This is the body of a motorcycle footpeg, the tray under the rider's boot. Datum: the peg's axis at its inboard face.

- A steel stem enters the inboard face: 14.9 mm square with 3.5 mm corner radii, two of its flats parallel to the boot pad, 20 mm long, tapped M8 x 14 mm in its end. Its 22 mm collar bears on the face.
- The M8 x 20 screw that pulls the stem in must be reachable with the boot pad fitted.
- The boot pad with its stiff plate is 52.4 x 90.9 mm and rests 12 mm above the axis, starting 6.3 mm outboard of the face. Its corners are rounded, 6.2 mm inboard and 12.2 mm at the tip, and its tip end bows out by 3 mm. The plate has two 8 mm pillars that reach down to axis level, 13 mm either side and 48.5 mm out, for M4 x 12 screws from below.
- At most 110 mm long and 65 mm wide.
- Load: 1,500 N, 50 mm outboard, and up to 39 N m of twist.
- Water must run out. Gloss black; 4,000 a year.

A hollow tray with this many seats suits pressure die casting, and 4,000 a year can carry the die. The alloy is A380, with walls of 3.5 mm and draft towards the open top.

The body is 101 x 60 mm. A rim, 3.5 mm wide and 6 mm at the inboard end, surrounds the pad, which rests on a ledge 12 mm up. Below it a round belly gives depth for bending.

The socket is 15 mm square and 21 mm deep, 1 mm deeper than the stem, so the collar seats first. Having no draft and only 0.1 mm of play on the stem, it is cast undersize and milled out with a 6 mm cutter. Its floor is 7 mm thick, and the screw enters the stem by 20 - 7 - 1 = 12 mm. The floor's far side is milled flat for the screw's head.

The rider's weight brings 1,500 x 50 = 75 N m to the socket. Its end and foot blend into the belly with 3 mm radii, because cast alloy tolerates sharp corners badly. This corner needs a proof test.

An 11 x 25 mm window under the tip lets a long key reach the screw in line. A 4 mm hole drains the belly.

CAD program (FreeCAD, mm):

```python
"""Peg body."""

import math

import FreeCAD as App
import Part
from FreeCAD import Vector

DIE_DRAFT, DIE_BLEND = 2, 0.8  # the casting's draft in degrees, and the radius at the foot of its ledge
STEM_W = 15
STEM_R = 3.5
PEG_L = 101
PEG_W = 60
PEG_ROOT_R = 10
PEG_TIP_R = 16
PEG_TIP_BOW = 3
RIM_TOP, RIM_BOTTOM, RIM_W, RIM_LEAN, RIM_EDGE = 15.5, 6, 3.5, 8, 1.5
SHROUD_T, SHROUD_TOP, SHROUD_R = 6, 21.5, 52
BELLY_AXIS, BELLY_START, BELLY_RAKE = 10, 8, 25
BELLY = [(0, 25, 23), (-30, 26, 24), (-55, 26, 23), (-78, 24, 17), (-96, 16, 3.5)]  # y, half width, depth
WALL, LEDGE_Z, LEDGE_W = 3.5, 12, 3
SOCKET_D, SOCKET_L, SOCKET_FLOOR, SOCKET_HOLE = 24, 28, 7, 9
SOCKET_BLEND = 3  # round the socket's end and its foot, where the belly hands it the rider's weight
DRAIN_Y, DRAIN_D = -39, 4  # lets rain out of the belly
WINDOW_Y, WINDOW_L, WINDOW_W = -83, 25, 11  # under the tip: a long key reaches the stem screw in line, with the pad on
HEAD_SEAT_W, HEAD_SEAT_Z, HEAD_SEAT_R = 14, -7, 3  # milled flat for the stem screw's head
PAD_TOP = 24.5
PAD_PLAY = 0.3
SLOT_Y = -48.5
PILLAR_D = 8
PAD_SCREW_X = 13
PAD_SCREW_D = 4
PAD_SCREWS = [(x, SLOT_Y) for x in (-PAD_SCREW_X, PAD_SCREW_X)]


def slope(degrees):
    return math.tan(math.radians(degrees))


def beyond(origin, normal):
    """A block that fills the space on the normal's side of a plane square to YZ."""
    block = Part.makeBox(4 * PEG_L, 4 * PEG_L, 2 * PEG_L, Vector(-2 * PEG_L, -2 * PEG_L, 0))
    block.Placement = App.Placement(Vector(*origin), App.Rotation(Vector(0, 0, 1), Vector(*normal)))
    return block


def cones(points, bottom, top, height, z):
    """Upright cones at the points, standing on z."""
    return [Part.makeCone(bottom, top, height, Vector(x, y, z)) for x, y in points]


def bar(points, length):
    """A bar with a section in XZ, running from y = 0 towards the tip."""
    corners = [Vector(x, 0, z) for x, z in points]
    return Part.Face(Part.makePolygon(corners + corners[:1])).extrude(Vector(0, -length, 0))


def slot(length, width, centre, along):
    """A level slot's outline, with its length over the round ends."""
    r = width / 2
    a = centre - along * (length / 2 - r)
    b = centre + along * (length / 2 - r)
    side = Vector(-along.y, along.x, 0) * r
    curves = [
        Part.LineSegment(a - side, b - side),
        Part.Arc(b - side, b + along * r, b + side),
        Part.LineSegment(b + side, a + side),
        Part.Arc(a + side, a - along * r, a - side),
    ]
    return Part.Wire([c.toShape() for c in curves])


def edges_at(shape, z):
    """The edges that lie level at z."""
    return [e for e in shape.Edges if all(abs(v.Z - z) < 1e-6 for v in e.Vertexes)]


def edges_along_y(shape):
    return [e for e in shape.Edges if e.BoundBox.YLength > 1]


def peg_plan(inset, start, z, draft=0):
    """The peg's outline from above, drawn in by inset and beginning at y = -start.

    It lies at z, where the walls' draft has moved it inwards by draft.
    """
    x = PEG_W / 2 - inset
    tip_r, root_r = PEG_TIP_R - inset, PEG_ROOT_R - inset
    bow_r = (x**2 + PEG_TIP_BOW**2) / (2 * PEG_TIP_BOW)
    bow_y = inset - PEG_L + bow_r
    tip_x, root_x = x - tip_r, x - root_r
    tip_y = bow_y - math.sqrt((bow_r - tip_r) ** 2 - tip_x**2)
    root_y = -start - root_r
    half = math.degrees(math.asin(tip_x / (bow_r - tip_r)))
    side, back = x - draft, -start - draft

    def arc(r, cx, cy, first, last):
        return Part.makeCircle(r - draft, Vector(cx, cy, z), Vector(0, 0, 1), first, last)

    return Part.Wire(
        [
            arc(bow_r, 0, bow_y, 270 - half, 270 + half),
            arc(tip_r, tip_x, tip_y, 270 + half, 360),
            Part.makeLine(Vector(side, tip_y, z), Vector(side, root_y, z)),
            arc(root_r, root_x, root_y, 0, 90),
            Part.makeLine(Vector(root_x, back, z), Vector(-root_x, back, z)),
            arc(root_r, -root_x, root_y, 90, 180),
            Part.makeLine(Vector(-side, root_y, z), Vector(-side, tip_y, z)),
            arc(tip_r, -tip_x, tip_y, 180, 270 - half),
        ]
    )


def peg_block(inset, start, z, end_z, degrees):
    """The peg's outline carried from z to end_z, narrowing by a draft in degrees."""
    draft = abs(end_z - z) * slope(degrees)
    return Part.makeLoft([peg_plan(inset, start, z), peg_plan(inset, start, end_z, draft)], True, True)


def belly(wall):
    """The peg's round underside, or the room inside it."""
    sections = []
    for y, half, depth in BELLY:
        centre = Vector(0, y + wall * (y == BELLY[-1][0]) * 2, BELLY_AXIS + wall)
        across, up = Vector(half - wall, 0, 0), Vector(0, 0, depth)
        if half - wall >= depth:
            ellipse = Part.Ellipse(centre + across, centre + up, centre)
        else:
            ellipse = Part.Ellipse(centre + up, centre - across, centre)
        sections.append(Part.Wire([ellipse.toShape()]))
    return (
        Part.makeLoft(sections, True, False, False, 8)
        .common(beyond((0, 0, RIM_BOTTOM + wall + 1), (0, 0, -1)))
        .common(beyond((0, -BELLY_START - wall, RIM_BOTTOM), (0, -1, slope(BELLY_RAKE))))
    )


def peg_outside():
    rim = peg_block(0, 0, RIM_TOP, RIM_BOTTOM, RIM_LEAN)
    rim = rim.makeFillet(RIM_EDGE, edges_at(rim, RIM_TOP) + edges_at(rim, RIM_BOTTOM))

    shroud = Part.makeCylinder(
        SHROUD_R, 5 * SHROUD_T, Vector(0, 3 * SHROUD_T, SHROUD_TOP - SHROUD_R), Vector(0, -1, 0)
    ).common(beyond((0, -RIM_EDGE - 0.3, RIM_TOP), (0, -1, -slope(RIM_LEAN))))
    shroud = shroud.makeFillet(RIM_EDGE, [e for e in shroud.Edges if isinstance(e.Curve, Part.Ellipse)])
    shroud = shroud.common(beyond((0, 0, RIM_TOP), (0, 0, 1)))

    r = SOCKET_D / 2 + 1
    socket = bar(
        [(-r - 1, RIM_TOP - RIM_EDGE), (-r, -r), (r, -r), (r + 1, RIM_TOP - RIM_EDGE)],
        3 * BELLY_START,
    )
    socket = socket.makeFillet(r - 1, [e for e in edges_along_y(socket) if e.CenterOfMass.z < 0])
    return rim.fuse(belly(0)).fuse(shroud).fuse(socket).removeSplitter()


def peg_room():
    """What the die's core hollows out from above: the pad's bed, and the belly round the socket and the screw seats."""
    room = peg_block(RIM_W + LEDGE_W, SHROUD_T + 0.5, LEDGE_Z, RIM_BOTTOM + WALL, 2 * DIE_DRAFT)
    room = room.makeFillet(DIE_BLEND, edges_at(room, RIM_BOTTOM + WALL))
    room = room.fuse(belly(WALL))

    r = SOCKET_D / 2 - 1
    socket = bar([(-r - 1, -2 * r), (r + 1, -2 * r), (r, r), (-r, r)], 2 * SOCKET_L)
    socket = socket.makeFillet(r / 2, [e for e in edges_along_y(socket) if e.CenterOfMass.z > 0])
    socket = socket.common(beyond((0, -SOCKET_L - 0.3, r), (0, 1, -slope(DIE_DRAFT))))
    end = min(socket.Faces, key=lambda f: f.CenterOfMass.y)
    socket = socket.makeFillet(SOCKET_BLEND, [e for e in end.Edges if e.CenterOfMass.z > -1.5 * r])

    room = room.cut(socket)
    room = room.makeFillet(SOCKET_BLEND, [e for e in room.Edges if e.CenterOfMass.z < -r / 2])

    draft = SOCKET_D * slope(DIE_DRAFT)
    along = Vector(0, 1, 0)
    window = Part.makeLoft(
        [
            slot(WINDOW_L, WINDOW_W, Vector(0, WINDOW_Y, LEDGE_Z), along),
            slot(WINDOW_L - 2 * draft, WINDOW_W - 2 * draft, Vector(0, WINDOW_Y, LEDGE_Z - SOCKET_D), along),
        ],
        True,
        True,
    )

    bed = peg_block(RIM_W, SHROUD_T, LEDGE_Z, PAD_TOP, -DIE_DRAFT)
    bed = bed.makeFillet(PAD_PLAY + 0.2, edges_at(bed, LEDGE_Z))

    return (
        room.cut(cones(PAD_SCREWS, PILLAR_D / 2 + 3, PILLAR_D / 2 + 2, SOCKET_D / 2, -SOCKET_D / 2))
        .fuse(cones(PAD_SCREWS, PILLAR_D / 2 + 0.5, PILLAR_D / 2 + 1, LEDGE_Z, 0))
        .fuse(cones([(0, DRAIN_Y)], DRAIN_D / 2, DRAIN_D / 2 + 0.5, SOCKET_D * 2 / 3, -SOCKET_D * 2 / 3))
        .fuse(window)
        .fuse(bed)
        .removeSplitter()
    )


def screw_seats():
    """The cored holes for the pad screws."""
    return cones(PAD_SCREWS, PAD_SCREW_D / 2 + 0.5, PAD_SCREW_D / 2 + 0.3, WALL, -WALL) + cones(
        PAD_SCREWS, PAD_SCREW_D + 1, PAD_SCREW_D + 0.3, LEDGE_Z, -WALL - LEDGE_Z
    )


stem_l = SOCKET_L - SOCKET_FLOOR
stem = Part.makeBox(STEM_W, stem_l, STEM_W, Vector(-STEM_W / 2, -stem_l, -STEM_W / 2))
stem = stem.makeFillet(STEM_R, edges_along_y(stem))
stem_hole = Part.makeCylinder(SOCKET_HOLE / 2, SOCKET_L, Vector(0, 0, 0), Vector(0, -1, 0))
head_seat = Part.Face(
    slot(
        HEAD_SEAT_W + 2 * HEAD_SEAT_R,
        2 * HEAD_SEAT_R,
        Vector(0, -SOCKET_L - HEAD_SEAT_R, HEAD_SEAT_Z),
        Vector(1, 0, 0),
    )
).extrude(Vector(0, 0, PAD_TOP))

body = (
    peg_outside()
    .cut(peg_room())
    .cut(stem)
    .cut(stem_hole)
    .cut(screw_seats())
    .cut(head_seat)
    .removeSplitter()
)

result = body
Part.show(result)
```
